We need the hollow motor shaft for the two largest joints of a robot arm, 400 a year. It turns at up to 3,200 rpm and passes about 10 N m. Positions are from the gear end.

- 0 to 30 mm: the gear's hub, bore 44, pressed on.
- 33 to 38: a lip seal for a 50 mm shaft, with grease on the gear's side.
- 39 to 46 and 97 to 104: ball bearings 50 x 65 x 7.
- 55 to 89: the rotor, bore 54.06, bonded on.
- 109 to 127: the brake disc's hub, which floats lengthwise but must turn with the shaft.
- 128 to 132: an encoder ring outside, held by a set screw, and a 30 x 37 x 4 bearing inside. That bearing is placed lengthwise by the 32 mm wire tube that it carries, which runs through the whole shaft and turns separately.

Diameters fall from the rotor toward both ends, so that everything slides on from its own side. The rotor seat is 54 mm, behind a 57 mm collar that sets its place. The bearing seats are 50.01, the gear's nose 44.04 and the tail 48 mm. The nose's 0.04 mm of press carries the torque without a key.

The 34 mm bore clears the wire tube by 1 mm all round. At the nose a 5 mm wall remains, where 10 N m gives about 1 MPa of shear; the neighbours' bores set the sizes, not strength. The inner bearing's seat is 0.5 mm deeper than the bearing, so only the wire tube places it.

One flat along the tail, 23 mm from the axis, drives the brake disc and takes the encoder's set screw.

I choose C45 because the seal's track can be hardened locally. The shaft is turned from bar, the flat is milled, and the seats are ground, since a press of 0.01 mm leaves no room for turning errors.

The model, in CadQuery:

```python
"""Motor shaft 45. Its gear end lies at z = 9, so each z here is 9 mm more than the position counted from that end."""

import cadquery as cq

LEAD_IN = 0.5
EDGE = 0.3
HUB_PRESS = 0.04
INNER_RING_PRESS = 0.01
RING_PRESS = 0.02
MOTOR_RING_T = 4

ring = (7, 42)  # the crossed roller bearing's outer ring, from and to
web = (9, 15)  # the wave generator's web, from and to
stack = 34
end_turn = 7
bearing_bore, bearing_width = 50, 7
seal = (60, 5)  # outside, width
shaft_bore = 34
nose_d = 44
rotor_seat = 54
plate_t = 8
brake = (100, 20)  # outside, length
tube_d, tube_width = 37, 4

bulkhead = ring[1] + seal[1] + 1 + bearing_width
stack_z = bulkhead + 2 + end_turn
casing_end = stack_z + stack + end_turn + 3
plate_z = casing_end - 2
plate_end = casing_end + plate_t
brake_end = plate_end + brake[1]
shaft_end = brake_end + 1 + MOTOR_RING_T
tail_d = bearing_bore - 2
flat_at = tail_d / 2 - 1

# radii of the turned seats
nose = (nose_d + HUB_PRESS) / 2
seat = (bearing_bore + INNER_RING_PRESS) / 2
rotor = rotor_seat / 2
tail = tail_d / 2
tube = (tube_d - RING_PRESS / 2) / 2
floor = shaft_end - tube_width - 0.5  # the wire tube alone places this bearing

shaft = (
    cq.Workplane("XZ")
    .polyline([
        (shaft_bore / 2, web[0]),
        (nose - LEAD_IN, web[0]), (nose, web[0] + LEAD_IN),
        (nose, ring[1] - 3),
        (seat - LEAD_IN, ring[1] - 3), (seat, ring[1] - 3 + LEAD_IN),
        (seat, bulkhead),
        (rotor, bulkhead),
        (rotor, bulkhead + 2),
        (rotor + 1.5, bulkhead + 2),
        (rotor + 1.5, stack_z),
        (rotor, stack_z),
        (rotor, plate_z - 0.3), (rotor - 0.3, plate_z),
        (seat, plate_z),
        (seat, plate_end - EDGE), (seat - EDGE, plate_end),
        (tail, plate_end),
        (tail, shaft_end - LEAD_IN), (tail - LEAD_IN, shaft_end),
        (tube + 0.3, shaft_end), (tube, shaft_end - 0.3),
        (tube, floor),
        (shaft_bore / 2, floor),
    ])
    .close()
    .revolve(360, (0, 0, 0), (0, 1, 0))
)

# drives the brake disc and the encoder ring
flat = (
    cq.Workplane("XY", origin=(flat_at, 0, plate_end + 1))
    .box(5, tail_d, shaft_end, centered=(False, True, False))
)

result = shaft.cut(flat)
```
